Datum: the point where two axes, z and x, cross at right angles.

- Job: join the elbow joint's output (on z) to the forearm (on x) of a robot arm, and let the arm's wires pass from one to the other.
- Both neighbours end the same way: mating face 67.5 mm from the datum, rim 93 mm across and 3 mm thick, 15° flank behind it to a root 87 mm across, and a spigot 59.96 mm across and 3 mm long. A V-clamp grips both flanges of each seam.
- A 5 mm dowel clocks each seam: at x = −38.5 on the z face, and at z = +38.5 on the x face.
- The neighbours' skins are 118 mm across and should run on smoothly. They begin 73.5 mm from the datum. The clamp reaches 5.4 mm to each side of the mating face; a rubber ring 12 mm wide covers it, fills the room between the skins and seals the seam.
- Inside: four wires and a plug pair, joined by hand during assembly.
- Load: 150 N m peak from the drive, and up to 275 N m when the brake stops the arm at speed. It is carried by the arm, so weight counts. IP54.
- 4,000 a year.

Smooth outside and hollow round a corner: no cutter reaches that inside, so the piece is cast round a sand core. At 4,000 a year a steel mould pays, and gravity filling is gentle enough for the core.

The skin is a 118 mm round bend with 4 mm walls. Under 275 N m such a section bears 275,000 / 39,500 = 7.0 MPa, so strength would allow less, but the clamps load the ends far more: I estimate 85 MPa in their lips. A356, heat-treated to T6, bears both.

Toward each seam the wall turns inward as a 6 mm end plate, which carries the solid flange. Both ends are cast 118 mm across and turned: the face and a 60 mm bore 6 mm deep for the neighbour's spigot have 1.5 mm of stock, and the V is cut from the solid. Behind it the throat stays as cast, 57 mm wide, enough for the plugs. The dowel holes are reamed 0.02 mm under size to hold their pins.

CAD program (build123d, mm):

```python
"""Elbow piece."""

import functools
import math
from dataclasses import dataclass
from build123d import *

sin = lambda degrees: math.sin(math.radians(degrees))
cos = lambda degrees: math.cos(math.radians(degrees))
tan = lambda degrees: math.tan(math.radians(degrees))
polar = lambda r, degrees: (r * cos(degrees), r * sin(degrees))
circle_of = lambda r, count, start=0: [polar(r, start + 360 * k / count) for k in range(count)]
FOREARM_STEP = 137
LEAD_IN = 0.5
EDGE_BREAK = 0.3
PILOT_PLAY = 0.04  # on the diameter
DOWEL_FIT = 0.02  # seats of m6 dowels are reamed this much under size
STOCK = 1.5
VEE_ANGLE = 15
VEE_LAND = 3
VEE_DEPTH = 3
VEE_INSET = 12.5
VEE_ROOT = 1
VEE_HALF_BAND = 6
PILOT_LENGTH = 3
DOWEL = 5
DOWEL_SEAT = 6
COLLAR_R, COLLAR_BORE_R, COLLAR_LENGTH = 42.5, 39, 7.5
COLLAR_SEAT, COLLAR_THROAT_R = 1, 36
GEAR_RATIO = 101
GEAR_EFFICIENCY = 0.8
FIXED_BOLTS, OUTPUT_BOLTS = 12, 16
PLATE_SCREW_ANGLES = (30, 150, 210, 330)
PLATE = 4
WAVE_SPRING, CLUTCH_SPRING = 1.8, 2.4  # fitted heights
CLUTCH_FRICTION = 0.18  # bronze on steel, dry
SPLINE_RIM = 2.5
GENERATOR_GAP = 4
GENERATOR_PLAY = 0.2
BRAKE_ANGLE = 240
BRAKE_STEM = 2.5
STAR = 2
STAR_GAP = 0.55
FRICTION_WASHER = 1
WASHER_RIM = 4.5
BOARD = 1.6
BOARD_POST = 10
COVER_POST = 15
COVER = 1.5
HEAD_HEIGHT = 9
HEAD_SCREW_PITCH = 17
OUTPUT_RING = 1.2
RING_HUB = 4.9
READ_GAP = 0.3
STEADY_BEARING = 4
STEADY_ROOM = 1.3
HEAT_WIDTH = 9
HEAT_GAP = 1.5
HEAT_SCREW_ANGLES = (62, 118)
DRIVE_PLUGS = {"J1": (0, 1.5), "J2": (0, -10), "J3": (-3, -20), "J4": (3, -20), "J5": (0, 15)}
SHOULDER_PLUGS = {"J1": (0, 2), "J2": (1, -17.5), "J3": (-2, -31.5), "J4": (4, -31.5), "J5": (2, 24)}
ENCODER_PLUGS = {"J7": (17.3, ("GND", "ENC_Z", "ENC_A", "+3V3", "ENC_B")), "J8": (27.7, ("GND", "ABS_CS", "ABS_CLK", "+3V3", "ABS_DATA", "GND"))}


@dataclass(frozen=True)
class Size:
    """One size of joint. Its frame: z along the joint's axis toward the cap, x along the neck, zero where the two cross."""

    name: str
    r: float
    wall: float
    mouth: float
    neck: float
    neck_wall: float
    band: float
    crotch: float
    saddle: float
    rim: float
    slant: float
    cap_top: float
    cap_tilt: float
    cap_edge: float
    gear: int
    gear_r: float
    spline_r: float
    teeth_r: float
    gear_face: float
    spline_h: float
    roller_h: float
    brim_h: float
    fixed_r: float
    output_r: float
    bolt: int
    bolt_length: int
    bulkhead: float
    pilot_r: float
    bearing: str
    journal_r: float
    bearing_r: float
    bearing_h: float
    seal_r: float
    seal_h: float
    nose_r: float
    nose_seal_r: float
    end_r: float
    groove_r: float
    circlip: float
    flat: float
    star_ring: float
    shaft_bore_r: float
    tube_r: float
    tube_bore_r: float
    steady: str
    steady_r: float
    ring_r: float
    bundle: float
    stator_r: float
    gap_r: float
    rotor_bore_r: float
    stack_z: float
    stack: float
    winding: float
    post_r: float
    post_angles: tuple
    cap_post: float
    head_angle: float
    disc_r: float
    motor_torque: float
    motor_amps: float
    brake_torque: float
    preload: int
    gear_torque: float
    peak: float
    waist: float = 0  # length of the relief that lightens the motor shaft under the rotor's middle

    clamped = property(lambda s: s.pilot_r > 0)
    vee_r = property(lambda s: s.r - VEE_INSET)
    vee_root_r = property(lambda s: s.vee_r - VEE_DEPTH)
    flange_r = property(lambda s: s.vee_root_r if s.clamped else COLLAR_BORE_R - PILOT_PLAY / 2)
    flange_face = property(lambda s: -s.mouth - s.band + (VEE_HALF_BAND if s.clamped else -COLLAR_SEAT))
    flange_front = property(lambda s: s.flange_face - (PILOT_LENGTH if s.clamped else 0))
    rim_r = property(lambda s: s.spline_r + SPLINE_RIM)
    generator_clip_z = property(lambda s: s.gear_face + GENERATOR_GAP - GENERATOR_PLAY - s.circlip)
    drive_flat_r = property(lambda s: max(s.end_r - s.flat, s.nose_r + 0.1))
    neck_end = property(lambda s: s.neck + (VEE_HALF_BAND if s.clamped else COLLAR_LENGTH))
    throat_r = property(lambda s: s.pilot_r if s.clamped else COLLAR_THROAT_R)
    roller_z = property(lambda s: s.gear_face + s.spline_h)
    gear_top = property(lambda s: s.roller_z + s.roller_h + s.brim_h)
    floor = property(lambda s: s.gear_top + s.bulkhead)
    front_bearing = property(lambda s: s.gear_top + s.seal_h + 1)
    hub_top = property(lambda s: s.front_bearing + s.bearing_h)
    stack_top = property(lambda s: s.stack_z + s.stack)
    sleeve_r = property(lambda s: s.stator_r + s.wall)
    sleeve_top = property(lambda s: s.stack_top + s.winding + 3)
    boss_r = property(lambda s: s.stator_r + 6)
    plate_top = property(lambda s: s.sleeve_top + PLATE)
    plate_chord = property(lambda s: s.stator_r + 7)
    rear_bearing = property(lambda s: s.plate_top - 2 - WAVE_SPRING - s.bearing_h)
    brake_z = property(lambda s: s.plate_top + 1)
    circlip_z = property(lambda s: s.brake_z + 2 * FRICTION_WASHER + STAR + CLUTCH_SPRING)
    clutch_force = property(lambda s: round(1000 * s.brake_torque / (2 * CLUTCH_FRICTION * (s.end_r + WASHER_RIM / 3)), -1))
    star_r = property(lambda s: s.boss_r - BRAKE_STEM / 2 - STAR_GAP)
    hub_r = property(lambda s: s.end_r + 3.5)
    board_z = property(lambda s: s.plate_top + BOARD_POST)
    board_top = property(lambda s: s.board_z + BOARD)
    board_r = property(lambda s: s.post_r + 5)
    board_chord = property(lambda s: s.post_r + (1 if s.r < 50 else -3))
    cover_z = property(lambda s: s.board_top + COVER_POST)
    cover_top = property(lambda s: s.cover_z + COVER)
    well_z = property(lambda s: s.cover_top + s.cap_post)
    ring_z = property(lambda s: s.board_top + HEAD_HEIGHT - READ_GAP - OUTPUT_RING)
    steady_z = property(lambda s: s.ring_z + RING_HUB + 0.6)
    tube_top = property(lambda s: s.steady_z + STEADY_BEARING - 0.3)
    grommet_z = property(lambda s: s.steady_z + STEADY_BEARING + STEADY_ROOM)
    rated = property(lambda s: min(s.gear_torque, round(s.motor_torque * GEAR_RATIO * GEAR_EFFICIENCY)))
    heat_radii = property(lambda s: (s.star_r + HEAT_GAP, max(s.post_r + 3.5, s.star_r + HEAT_GAP + HEAT_WIDTH)))
    heat_screws = property(lambda s: [polar(sum(s.heat_radii) / 2, a) for a in HEAT_SCREW_ANGLES if s.clamped])
    encoder_plugs = property(lambda s: {ref: (s.head_r + 2, s.head_angle - math.degrees(along / (s.head_r + 2))) for ref, (along, _) in ENCODER_PLUGS.items()})
    head_r = property(lambda s: min(s.boss_r + 4, s.post_r - 1))
    posts = property(lambda s: [polar(s.post_r, a) for a in s.post_angles])
    plate_screws = property(lambda s: [polar(s.boss_r, a) for a in PLATE_SCREW_ANGLES])
    brake_at = property(lambda s: polar(s.boss_r, BRAKE_ANGLE))
    fixed_bolts = property(lambda s: circle_of(s.fixed_r, FIXED_BOLTS, 180 / FIXED_BOLTS))
    output_bolts = property(lambda s: circle_of(s.output_r, OUTPUT_BOLTS, 180 / OUTPUT_BOLTS))
    output_seat = property(lambda s: s.flange_face + s.bolt + 0.3)
    head_screws = property(lambda s: [(s.head_r * cos(s.head_angle) - v * sin(s.head_angle), s.head_r * sin(s.head_angle) + v * cos(s.head_angle))
                                      for v in (-HEAD_SCREW_PITCH / 2, HEAD_SCREW_PITCH / 2)])
    plug_r = property(lambda s: s.board_chord - (9 if s.clamped else 6.5))
    plugs = property(lambda s: {ref: (s.plug_r + out, math.degrees(along / s.plug_r)) for ref, (out, along) in (SHOULDER_PLUGS if s is SHOULDER else DRIVE_PLUGS).items()})


SHOULDER = Size(
    "Shoulder", r=75.5, wall=4.5, mouth=81.5, neck=81.5, neck_wall=8, band=13, crotch=5, saddle=32,
    rim=61, slant=15, cap_top=90, cap_tilt=6, cap_edge=11,
    gear=32, gear_r=71, spline_r=55, teeth_r=41, gear_face=-80, spline_h=17, roller_h=23.5, brim_h=3.5,
    fixed_r=66, output_r=50, bolt=5, bolt_length=35, bulkhead=10, pilot_r=43,
    bearing="6806", journal_r=15, bearing_r=21, bearing_h=7, seal_r=18.5, seal_h=4, nose_r=12.5, nose_seal_r=16,
    end_r=14, groove_r=13.3, circlip=1.5, flat=1, star_ring=4.2, shaft_bore_r=11, tube_r=10, tube_bore_r=8.5, bundle=4.2,
    steady="6704", steady_r=13.5, ring_r=24.5,
    stator_r=44, gap_r=28, rotor_bore_r=18, stack_z=-16, stack=36, winding=7,
    post_r=63, post_angles=(45, 135, 225, 315), cap_post=15, head_angle=180, disc_r=40,
    motor_torque=3.4, motor_amps=14, brake_torque=4.4, preload=250, gear_torque=281, peak=330)
ELBOW = Size(
    "Elbow", r=59, wall=4, mouth=62.5, neck=62.5, neck_wall=6, band=13, crotch=3, saddle=25,
    rim=40, slant=22, cap_top=72, cap_tilt=7, cap_edge=10,
    gear=25, gear_r=55, spline_r=42.5, teeth_r=32, gear_face=-62, spline_h=14, roller_h=20, brim_h=3,
    fixed_r=51, output_r=38.5, bolt=4, bolt_length=30, bulkhead=8, pilot_r=30,
    bearing="6805", journal_r=12.5, bearing_r=18.5, bearing_h=7, seal_r=16, seal_h=4, nose_r=10, nose_seal_r=13,
    end_r=11, groove_r=10.5, circlip=1.2, flat=0.8, star_ring=3.7, shaft_bore_r=8.5, tube_r=7.5, tube_bore_r=6.5, bundle=3.5,
    steady="6702", steady_r=10.5, ring_r=19.5,
    stator_r=38, gap_r=25, rotor_bore_r=15, stack_z=-11, stack=27, winding=5, waist=13,
    post_r=48, post_angles=(45, 135, 225, 315), cap_post=6, head_angle=180, disc_r=28,
    motor_torque=1.6, motor_amps=9.7, brake_torque=1.9, preload=150, gear_torque=140, peak=150)
ELBOW_LEG, ELBOW_CROTCH, ELBOW_SWEEP = FOREARM_STEP - ELBOW.mouth - ELBOW.band, 2, 24


def outline(points):
    """A face in XY through corners (u, v). A third number rounds that corner, or chamfers it if it is negative."""
    corners = []
    for before, (u, v, *size), after in zip(points[-1:] + points[:-1], points, points[1:] + points[:1]):
        p = Vector(u, v)
        a, b = (Vector(*before[:2]) - p).normalized(), (Vector(*after[:2]) - p).normalized()
        if not size:
            corners.append([p])
        elif size[0] < 0:
            corners.append([p - a * size[0], p - b * size[0]])
        else:
            half = a.get_angle(b) / 2
            leg = size[0] / tan(half)
            corners.append([p + a * leg, p + (a + b).normalized() * size[0] * (1 / sin(half) - 1), p + b * leg])
    edges = []
    for here, there in zip(corners, corners[1:] + corners[:1]):
        if len(here) > 1:
            edges.append(Edge.make_three_point_arc(*here) if len(here) == 3 else Edge.make_line(*here))
        if (there[0] - here[-1]).length > 1e-6:
            edges.append(Edge.make_line(here[-1], there[0]))
    face = Face(Wire(edges))
    return face if face.normal_at().Z > 0 else -face


def section(points):
    """Half the section of a turned piece, through corners (r, z)."""
    return Plane.XZ * outline(points)


def turned(points):
    with BuildPart() as piece:
        revolve(section(points), Axis.Z)
    return piece.part


def dowel_hole(d, depth=DOWEL_SEAT):
    """The room of a blind reamed hole under z = 0, with the drill's point."""
    return turned([(0, 1), (d / 2, 1), (d / 2, -depth), (0, -depth - d / 2 * tan(31))])


ALONG_X = Rot(0, 90, 0)  # lays what is turned about z along the neck


def blend(r, corner, edge, saddle, side, up):
    """A quarter of the surface that leads from a barrel along z into one along x, tangent to both."""
    weights = (1, math.sqrt(0.5), 1)
    poles = [[(c, side * y, up * e), (c, side * y, up * c), (e, side * y, up * c)] for c, y, e in ((0, r, saddle), (corner, r, edge), (corner, 0, edge))]
    return Face.make_bezier_surface(poles, [[a * b for b in weights] for a in weights])


def across(points, half):
    """A prism along y over an outline in XZ."""
    return Solid.extrude(Pos(0, -half, 0) * section(points), (0, 2 * half, 0))


@functools.cache
def knee(r, leg, crotch, sweep):
    """A round bend with one leg along z and one along x; its middle line has the radius sweep."""
    rise = r + crotch - sweep
    faces = [blend(r, corner, edge, sweep, side, 1) for side in (1, -1) for corner, edge in ((r, r + crotch), (-r, sweep))]
    barrel = Solid.make_cylinder(r, leg, Plane((0, 0, 0), (0, 1, 0))) & across([(-2 * r, sweep), (0, sweep), (2 * r, sweep + 2 * rise), (-2 * r, sweep + 2 * rise)], 2 * r)
    ends = [f for f in barrel.faces() if f.geom_type == GeomType.CYLINDER or f.normal_at().Z > 0.999]
    return Solid(Shell(faces + ends + [f.rotate(Axis((0, 0, 0), (1, 0, 1)), 180) for f in ends]))


def vee_flange(s, face, way):
    """Corners of one half of a clamp's V, from the mating face back to its root; way points into the piece."""
    return [(s.vee_r, face, -EDGE_BREAK), (s.vee_r, face + way * VEE_LAND), (s.vee_root_r, face + way * (VEE_LAND + VEE_DEPTH * tan(VEE_ANGLE)), VEE_ROOT)]


def neck_profile(s, at):
    """The machined end of a neck whose skin ends at z = at, from the floor of its bore round to the skin."""
    if s.clamped:
        face = at + VEE_HALF_BAND
        return [(s.pilot_r, at), (s.pilot_r, face, -LEAD_IN), *vee_flange(s, face, -1), (s.vee_root_r, at, VEE_ROOT)]
    end, seat = at + COLLAR_LENGTH, at - COLLAR_SEAT
    return [(COLLAR_BORE_R, seat), (COLLAR_BORE_R, end, -LEAD_IN), (COLLAR_R, end), (COLLAR_R, at)]


def neck_cut(s, at):
    """What the lathe takes from a cast neck."""
    profile = neck_profile(s, at)
    return section([(0, profile[0][1]), *profile, (s.r + 2, at), (s.r + 2, at + 20), (0, at + 20)])


def dowel_seat(s, at):
    """Place of the dowel that clocks a clamped seam, on a neck along z whose skin ends at z = at."""
    return Pos(-s.output_r, 0, at + VEE_HALF_BAND)


def elbow_skin():
    return knee(ELBOW.r, ELBOW_LEG + VEE_HALF_BAND + STOCK, ELBOW_CROTCH, ELBOW_SWEEP)


def elbow_core():
    wall_at = ELBOW_LEG - ELBOW.neck_wall
    with BuildPart() as core:
        add(knee(ELBOW.r - ELBOW.wall, ELBOW_LEG, ELBOW_CROTCH, ELBOW_SWEEP))
        for plane in (Plane.XY, Plane.YZ):
            split(bisect_by=plane.offset(wall_at), keep=Keep.BOTTOM)
        for plane in (Plane.XY, Plane.YZ):
            with BuildSketch(plane.offset(wall_at)):
                Circle(ELBOW.pilot_r - STOCK)
            extrude(amount=25)
    return core.part


with BuildPart() as elbow:
    add(elbow_skin())
    add(elbow_core(), mode=Mode.SUBTRACT)
    for leg, axis in ((Location(), Axis.Z), (ALONG_X, Axis.X)):
        revolve(leg * neck_cut(ELBOW, ELBOW_LEG), axis, mode=Mode.SUBTRACT)
        with Locations(leg * dowel_seat(ELBOW, ELBOW_LEG)):
            add(dowel_hole(DOWEL - DOWEL_FIT), mode=Mode.SUBTRACT)

result = elbow.part
```
